One nut fastens an air cylinder's piston rod to the moving tool plate. Datum: the plate's face under the nut, in mm.

- Rod: M8 x 1, tip 4.2 in front of the datum, thread reaching 6.1 behind it.
- Plate: recess 26 in diameter and 4.4 deep in front; a tool covers it, so nothing may stand out. A 12.2 hole leads through the 4.6 web.
- A washer with an 8.1 bore lies behind the web; the nut must not touch it.
- The rod must be free to shift 0.4 to any side until the nut is tight.
- Tightening: 12 N m with thread locker, about 6.3 kN, with a socket from the front.
- It stays on through blows of about 2.5 kN.
- Quantity: 1,500 a year.

The recess leaves too little height for a normal nut: a 4 mm hexagon alone would hold the rod by half its diameter. So I let a collar run back through the plate's hole. It is 4.4 mm long and stops 0.2 mm short of the washer, and brings the thread to 8 mm, chamfered mouths included. At 11.4 mm outside, it has the required 0.4 mm of room a side.

The hexagon is 17 mm across flats. It overlaps the 12.2 mm hole by 133 mm², so 6.3 kN presses on the plate with 47 MPa. It ends 0.4 mm below the tool face, and a 26 mm recess leaves room for the socket.

Free-cutting steel hexagon bar needs only sawing and turning, and zinc plating protects it. The front is sunk by 0.4 mm and the thread's mouth opens to 10 mm.

CAD program (FreeCAD, mm):

```python
"""Coupling nut. The face that bears on the yoke plate is z = 0."""

import FreeCAD as App
import Part
from FreeCAD import Vector
from math import cos, radians, sin, tan

LEAD = 0.4
BREAK = 0.2
YOKE_T = 12
RECESS = 4.4
BACK_RECESS = 3
NOSE_D = 8
NUT_AF = 17
NUT_H = 4
NUT_CROWN_D = 18.4
NUT_SINK_D, NUT_SINK, NUT_MOUTH_D, NUT_MOUTH_ANGLE = 12.8, 0.4, 10, 60
COUPLING_TUBE_D, COUPLING_GAP = 11.4, 0.2  # the collar stops short of the washer
COUPLING_TUBE = YOKE_T - RECESS - BACK_RECESS - COUPLING_GAP


def turned(*corners):
    """A round piece about Z, from the (diameter, z) corners of its half section."""
    points = [Vector(0, d / 2, z) for d, z in corners]
    half = Part.Face(Part.makePolygon(points + points[:1]))
    return half.revolve(Vector(0, 0, 0), Vector(0, 0, 1), 360)


def hexagon_blank(across, height, crown_d):
    """A hexagon on z = 0 whose corners are turned off at 30 degrees outside crown_d."""
    r = across / 2 / cos(radians(30))
    points = [Vector(r * cos(radians(a)), r * sin(radians(a)), 0) for a in range(0, 360, 60)]
    blank = Part.Face(Part.makePolygon(points + points[:1])).extrude(Vector(0, 0, height))
    corner_d = across / cos(radians(30)) + BREAK
    fall = (corner_d - crown_d) / 2 * tan(radians(30))
    return blank.common(turned((0, 0), (corner_d, 0), (corner_d, height - fall), (crown_d, height), (0, height)))


tube = turned(
    (0, -COUPLING_TUBE),
    (COUPLING_TUBE_D - 2 * LEAD, -COUPLING_TUBE),
    (COUPLING_TUBE_D, -COUPLING_TUBE + LEAD),
    (COUPLING_TUBE_D, 0),
    (0, 0),
)
nut = tube.fuse(hexagon_blank(NUT_AF, NUT_H, NUT_CROWN_D))

sink_z = NUT_H - NUT_SINK
mouth_depth = (NUT_MOUTH_D - NOSE_D) / 2 / tan(radians(NUT_MOUTH_ANGLE))
bore = turned(
    (0, NUT_H),
    (NUT_SINK_D, NUT_H),
    (NUT_SINK_D, sink_z),
    (NUT_MOUTH_D, sink_z),
    (NOSE_D, sink_z - mouth_depth),
    (NOSE_D, -COUPLING_TUBE + BREAK),
    (NOSE_D + 2 * BREAK, -COUPLING_TUBE),
    (0, -COUPLING_TUBE),
)

result = nut.cut(bore).removeSplitter()
Part.show(result)
```
